Under each heel of an exoskeleton's steel sole goes a tread that grips a dry indoor floor and softens the step. It is bonded to the underside of a 2 mm plate.

The datum is the point below the ankle, in the middle of the foot, y running back, in mm. The plate is solid from y = 6 to 103 and about 67 to each side, except for two openings: x ±40 from y = 18 to 47, and x ±38 from y = 57 to 85, with 6 mm corners. The floor lies 12 mm below the plate, a level set by the toe's tread.

In the worst step the whole weight of suit, load and wearer, 2,080 N, lands on one heel. Keep the foot light, since the wearer swings it. We need four a year.

Grip and softness call for rubber, and natural rubber sheet comes at the 12 mm needed to stand level with the toe. A flat outline can be cut by water jet, where a laser would char rubber this thick, so four pieces a year need no mould.

The tread is 108 mm wide and 92 mm long. It starts at y = 6, where the plate does, and stays 5 mm inside the plate's rear edge and 13 mm inside its sides, so the rubber's edge is backed by steel. The rear corners have a 20 mm radius and the front ones 8 mm.

The plate's two openings are repeated in the rubber. There is nothing to bond to there, and leaving them out saves about 50 g at the end of the leg. The bars that remain are at least 10 mm wide. Their area is about 5,350 mm², so the worst step presses with 2,080 / 5,350 = 0.39 MPa.

The part in CadQuery (millimetres):

```python
"""Heel tread."""

import cadquery as cq

TREAD = 12
HEEL_WINDOWS = [(-40, 18, 40, 47), (-38, 57, 38, 85)]


def window(x0, y0, x1, y1, r=6):
    return (
        cq.Workplane("XY", origin=((x0 + x1) / 2, (y0 + y1) / 2, 0))
        .box(x1 - x0, y1 - y0, TREAD)
        .edges("|Z")
        .fillet(r)
    )


result = (
    cq.Workplane("XY", origin=(0, 52, 0))
    .box(108, 92, TREAD)
    .edges("|Z").edges("<Y").fillet(8)
    .edges("|Z").edges(">Y").fillet(20)
)
for box in HEEL_WINDOWS:
    result = result.cut(window(*box))
```
